Inside a control box, three servo drives stand in a row on an aluminium plate. A support must straddle them and carry two more units. One per machine, 50 a year.

Datum: the plate's upper face, box centre, front toward −y. The drives are centred at x = −88, −8 and 72 mm. Each is 70 mm wide and 120 mm high, and reaches y = ±79 with its lugs. Plugs on top stand 135 mm high, from y = 46 to 66; their cables leave level, to the front or the rear, and reach 140 mm at most. Behind the middle drive, between its rear plugs, 28 mm is free. On the plate behind that drive, a mains filter reaches x = −19.5 from the left, and its lug, which begins at y = 101, reaches x = −9.5.

The controller board's fixings form a rectangle of 80 × 110 mm about (0, −20). They are M3 standoffs, pressed into 4.2 mm holes. A 24 V supply, 97 × 129 × 30 mm and 340 g, has M3 threads on 77 × 105 mm; it should stand upright in front of the drives and shed its heat. The plate can be tapped M4 wherever you need. Everything must be fitted and removed from above.

The load is under half a kilogram, so 1.5 mm galvanised sheet is ample. It needs no coating, and takes the supply's heat down to the plate. One flat blank with four bends makes the whole piece.

The deck is 104 mm wide and lies 150 mm up, above the drives' plugs and cables. It stops at y = 42, 4 mm before the plugs, so that they can be reached from above. Only a tongue 18 mm wide runs on to the rear, and its leg goes down in the 28 mm space behind the middle drive.

The front leg keeps the full width and carries the supply on its face, at y = −85. The supply then reaches to y = −115. The front foot is 44 mm long, which puts its two screws at y = −122, where a driver reaches them from above. A third screw holds the short rear foot, which ends 2 mm before the filter's lug.

CAD program (build123d, mm):

```python
"""Bridge. Spans the drives, with the controller on top and the 24 V supply on its front leg"""

import math
from build123d import *

CLEAR = {3: 3.4, 4: 4.5, 5: 5.5, 6: 6.6, 8: 9}  # clearance holes
SHEET_T = 1.5
BEND_R = 1.5
CLINCH = {3: (4.2, 6.3, 1.5), 4: (5.4, 7.9, 2)}  # shank, body, height
DRIVES_X = -8  # middle of the row of drives
BRIDGE_W, BRIDGE_L, BRIDGE_H, BRIDGE_FEET = 104, 170, 150, (44, 14)
BRIDGE_DECK, BRIDGE_TONGUE = 42, 18  # the deck ends before the drives' plugs, and only a tongue runs on between them
BRIDGE_SCREWS = ((-40, -122), (40, -122), (DRIVES_X, 93))
SUPPLY_AT = (6, 71)
SUPPLY_HOLES = (77, 105)
BOARD_Y = -20
BOARD_HOLES = (80, 110)


def grid(w, h, x=0, y=0):
    return [(x + i * w / 2, y + j * h / 2) for i, j in ((-1, -1), (1, -1), (1, 1), (-1, 1))]


BOARD_SCREWS = grid(*BOARD_HOLES, 0, BOARD_Y)
ON = (Align.CENTER, Align.CENTER, Align.MIN)


def lifted(points, z):
    return [(x, y, z) for x, y in points]


OUTER_R = BEND_R + SHEET_T


def bend_section(centre, start, angle):
    """The section of a bend, in a plane across it."""
    at = lambda r, a: (centre[0] + r * math.cos(math.radians(a)), centre[1] + r * math.sin(math.radians(a)))
    with BuildSketch() as section:
        with BuildLine():
            for r in (BEND_R, OUTER_R):
                ThreePointArc(at(r, start), at(r, start + angle / 2), at(r, start + angle))
            for a in (start, start + angle):
                Line(at(BEND_R, a), at(OUTER_R, a))
        make_face()
    return section.sketch


half = BRIDGE_L / 2
with BuildPart() as bridge:
    with BuildSketch(Plane.XY.offset(BRIDGE_H)):
        with Locations((DRIVES_X, 0)):
            Rectangle(BRIDGE_TONGUE, BRIDGE_L - 2 * OUTER_R)
        with Locations((0, BRIDGE_DECK)):
            Rectangle(BRIDGE_W, BRIDGE_DECK + half - OUTER_R, align=(Align.CENTER, Align.MAX))
    extrude(amount=-SHEET_T)
    for side, x, width, foot in ((-1, 0, BRIDGE_W, BRIDGE_FEET[0]), (1, DRIVES_X, BRIDGE_TONGUE, BRIDGE_FEET[1])):
        across = Plane((x, 0, 0), x_dir=(0, side, 0), z_dir=(side, 0, 0))
        extrude(across * bend_section((half - OUTER_R, BRIDGE_H - OUTER_R), 0, 90), amount=width / 2, both=True)
        with Locations((x, side * (half - SHEET_T / 2), OUTER_R)):
            Box(width, SHEET_T, BRIDGE_H - 2 * OUTER_R, align=ON)
        extrude(across * bend_section((half + BEND_R, OUTER_R), 180, 90), amount=width / 2, both=True)
        with Locations((x, side * (half + (foot + BEND_R) / 2), 0)):
            Box(width, foot - BEND_R, SHEET_T, align=ON)
    with Locations(*lifted(BRIDGE_SCREWS, SHEET_T)):
        Hole(CLEAR[5] / 2, SHEET_T)
    with Locations(*lifted(BOARD_SCREWS, BRIDGE_H)):
        Hole(CLINCH[3][0] / 2, SHEET_T)
    with BuildSketch(Plane.XZ.offset(half)):
        with Locations(*grid(*SUPPLY_HOLES, *SUPPLY_AT)):
            Circle(CLEAR[3] / 2)
    extrude(amount=-SHEET_T, mode=Mode.SUBTRACT)

result = bridge.part
```
